- Function: one of three blades of a helicopter's tail rotor, which holds the craft's heading. 360 a year plus spares, since it is the blade most likely to hit grass.
- Speed: 5,500 rpm, always in the same direction: clockwise seen from the craft's left, the side toward which it pushes the tail. Thrust of the whole rotor: 22 N in the hover, 41 N for moments.
- Grip: a fork with a 5 mm slot and a 4 mm bolt across it, 44 mm from the rotor's axis. The slot's floor is 8 mm inward of the bolt, and the fork is 15 mm wide.
- Pitch: -9 to 25 degrees.
- Room: the main rotor's tips pass 271 mm ahead of this rotor's axis, and about 265 mm above it.
- The motor gives 1.2 N m continuously.
- It should be cheap enough to throw away, and should break before the grip does.

A blade that hits grass should be cheap and give way first. Phenolic laminate does both, and a router cuts the whole blade from flat sheet, with no mould.

The underside is flat behind the first fifth of the chord, so the blank lies still while the top is cut. As the rotor turns one way and mostly pushes one way, such a cambered section suits it. The tip is 206 mm from the axis, 65 mm short of the main rotor's, measured fore and aft. The chord tapers from 35 to 25 mm and the thickness from 4 to 3.2 mm, which keeps mass away from the tip.

The root is 5 mm thick to fill the fork, and 12 mm wide with a round end that clears the slot's floor by 2 mm. At about 17 g the blade pulls 0.0167 × 0.119 × 576² = 660 N. Beside the 4.1 mm bolt hole that is 660 / (7.9 × 5) = 17 MPa.

The model, in FreeCAD:

```python
"""Tail blade. Along x from its bolt; it lies on z = 0 with its leading edge toward -y."""

import math
import FreeCAD as App
import Part
from FreeCAD import Vector

AIRFOIL = [(0, 0.27, 0.27), (0.012, 0.43, 0.15), (0.05, 0.64, 0.06), (0.12, 0.84, 0.015), (0.2, 0.96, 0), (0.32, 1, 0), (0.5, 0.9, 0), (0.75, 0.56, 0), (1, 0.1, 0)]  # the tail blades: share of the chord; top and underside as shares of the thickness
TAIL_R = 206
TAIL_BOLT = 44
TAIL_ROOT_T, TAIL_CHORDS, TAIL_BLADE_T = 5, (35, 25), 4


def blade_root(wide, long, thick):
    r = wide / 2
    outline = Part.Wire([
        Part.Arc(Vector(0, r, 0), Vector(-r, 0, 0), Vector(0, -r, 0)).toShape(),
        Part.makeLine(Vector(0, -r, 0), Vector(long, -r, 0)),
        Part.makeLine(Vector(long, -r, 0), Vector(long, r, 0)),
        Part.makeLine(Vector(long, r, 0), Vector(0, r, 0)),
    ])
    return Part.Face(outline).extrude(Vector(0, 0, thick))


def spline(points):
    curve = Part.BSplineCurve()
    curve.interpolate(Points=points, Parameters=[math.sqrt(row[0]) for row in AIRFOIL[:len(points)]])
    return curve.toShape()


def wire(x, nose, chord, thick, foil):
    top, under = ([Vector(x, nose + share * chord, thick * (foil * high[k] + (1 - foil) * (1 - k))) for share, *high in AIRFOIL] for k in (0, 1))
    top[0] += Vector(0, 0, 0.04 * thick * foil)
    curves = [spline(top), spline(under[:5])]
    return Part.Wire([curves[0], Part.makeLine(top[-1], under[-1]), Part.makeLine(under[-1], under[4]), curves[1], Part.makeLine(under[0], top[0])])


def flat_underside(solid):
    """The solid with its faces on z = 0 as true planes."""
    faces = []
    for face in solid.Faces:
        if face.BoundBox.ZMax < 0.01:
            face = Part.Face(face.OuterWire)
            if face.normalAt(0, 0).z > 0:
                face.reverse()
        faces.append(face)
    return Part.Solid(Part.Shell(faces))


start, wide = 9, 12
blade = Part.makeLoft([
    wire(start, -wide / 2, wide, TAIL_ROOT_T, 0),
    wire(32, -0.35 * TAIL_CHORDS[0], TAIL_CHORDS[0], TAIL_BLADE_T, 1),
    wire(TAIL_R - TAIL_BOLT, -0.35 * TAIL_CHORDS[1], TAIL_CHORDS[1], 0.8 * TAIL_BLADE_T, 1),
], True, True)
blade = flat_underside(blade)
blade = blade.fuse(blade_root(wide, start, TAIL_ROOT_T)).removeSplitter()
blade = blade.cut(Part.makeCylinder(4.1 / 2, TAIL_ROOT_T))

result = blade
Part.show(result)
```
